Please design the sliding mount for a small servo motor, so that its belt can be tensioned.

Datum: the motor's axis at mid-adjustment, and the deck that the mount lies on. The motor stands above, shaft down: 60 mm square, pilot 50 mm across and 3 mm high, four holes for M5 on 70 mm, flange 8 mm thick. The deck has M4 threads 19 mm before and behind the axis, 37.5 mm to either side, and an opening for the pulley.

The belt runs forward and loads the shaft with about 200 N. The motor must move 3 mm either way and be set by one screw, not by levering. Behind the axis, at 41 mm, the deck drops 36 mm as a plain cast wall that a screw may push on. The next drive begins 69 mm behind the axis. Quantity: 600 a year.

A flat plate with slots does the sliding, and a bent tab can hold the tension screw, so one laser-cut blank is enough. It is S235 steel, 4.76 mm thick and zinc plated. That thickness holds about six turns of M5 thread, so the motor is screwed down from above with no nuts beneath.

The plate measures 66 × 90 mm. The width puts the slide screws outside the 60 mm motor, where a key reaches them. Slots 11 mm long let the M4 screws shift by 3.5 mm either way. A 50.2 mm hole takes the motor's pilot.

The tab hangs down behind the cast wall with a 7 mm gap. An M4 screw through it, 15 mm below the deck, pushes on the wall and draws the motor back. At 200 N the 20 mm wide tab sees about 200 × 17.4 / 75.5 = 46 MPa at its bend.

The model, in build123d:

```python
"""Lift plate."""

import math
from build123d import *

OUTER_LINK = 275
CLEAR = {3: 3.4, 4: 4.5, 5: 5.5, 6: 6.6, 8: 9}
FRAME_60 = dict(side=60, pilot=50, pcd=70, m=5, flange=8, shaft=14, reach=30, key=5, brake=30, encoder=24)
LIFT_STEP_X = 149
MOTOR_PLATE_T = 4.76
MOTOR_PLATE_R = 5
SLOT_L = 11
TAB_W = 20
TAB_H = 28
TAB_GAP = 7
TAB_SCREW_Z = -15
LIFT_PLATE = dict(size=(66, 90), slots=(19, 37.5))
BELT_PITCH = 5
LIFT_BELT = dict(length=295, width=9, z=82.5, big=30, small=20)
HANG = (Align.CENTER, Align.CENTER, Align.MAX)


def polar(r, angle, centre=(0, 0)):
    return centre[0] + r * math.cos(math.radians(angle)), centre[1] + r * math.sin(math.radians(angle))


def ring(count, pcd, start=0, centre=(0, 0)):
    return [polar(pcd / 2, start + k * 360 / count, centre) for k in range(count)]


def corners(half_x, half_y, centre=(0, 0)):
    return [(centre[0] + i * half_x, centre[1] + j * half_y) for i in (-1, 1) for j in (-1, 1)]


def pitch_radius(teeth):
    return teeth * BELT_PITCH / (2 * math.pi)


def centres(belt):
    """The distance of the two pulleys at which the belt is taut."""
    big, small = pitch_radius(belt["big"]), pitch_radius(belt["small"])
    free = belt["length"] - math.pi * (big + small)
    return (free + math.sqrt(free ** 2 - 8 * (big - small) ** 2)) / 4


LIFT_X = OUTER_LINK - centres(LIFT_BELT)


def over(points, z):
    return [Location((x, y, z)) for x, y in points]


def sink(places, d, depth):
    with Locations(*places):
        Cylinder(d / 2, depth, align=HANG, mode=Mode.SUBTRACT)


def bent(points, radius, thickness):
    """A strip's section in XZ: the line of its middle, with bends of that inner radius."""
    with BuildSketch(Plane.XZ) as section:
        with BuildLine():
            middle = FilletPolyline(*points, radius=radius + thickness / 2)
            sides = [middle.wire().offset_2d(thickness / 2, side=side, closed=False) for side in (Side.LEFT, Side.RIGHT)]
    ends = [Edge.make_line(p, min((sides[1] @ 0, sides[1] @ 1), key=lambda q: (q - p).length)) for p in (sides[0] @ 0, sides[0] @ 1)]
    return Plane.XZ * Face(Wire([*sides[0].edges(), *sides[1].edges(), *ends]))


def tab_x(wall_x, motor_x):
    """The inner face of a motor plate's tab, behind the wall that its tension screw bears on."""
    return wall_x - TAB_GAP - motor_x


plate = LIFT_PLATE
unit = FRAME_60
tab = tab_x(LIFT_STEP_X, LIFT_X)
hole = 5

t = MOTOR_PLATE_T
with BuildPart() as motor_plate:
    with BuildSketch():
        RectangleRounded(*plate["size"], 4)
        with Locations(*corners(*plate["slots"])):
            SlotOverall(SLOT_L, CLEAR[4] + 0.5, mode=Mode.SUBTRACT)
    extrude(amount=t)
    extrude(bent([(0, t / 2), (tab - t / 2, t / 2), (tab - t / 2, t - TAB_H)], MOTOR_PLATE_R, t), TAB_W / 2, both=True)
    sink(over([(0, 0)], t), unit["pilot"] + 0.2, t)
    sink(over(ring(4, unit["pcd"], 45), t), hole, t)
    sink([Location((tab, 0, TAB_SCREW_Z), (0, 90, 0))], 4, t)

result = motor_plate.part
```
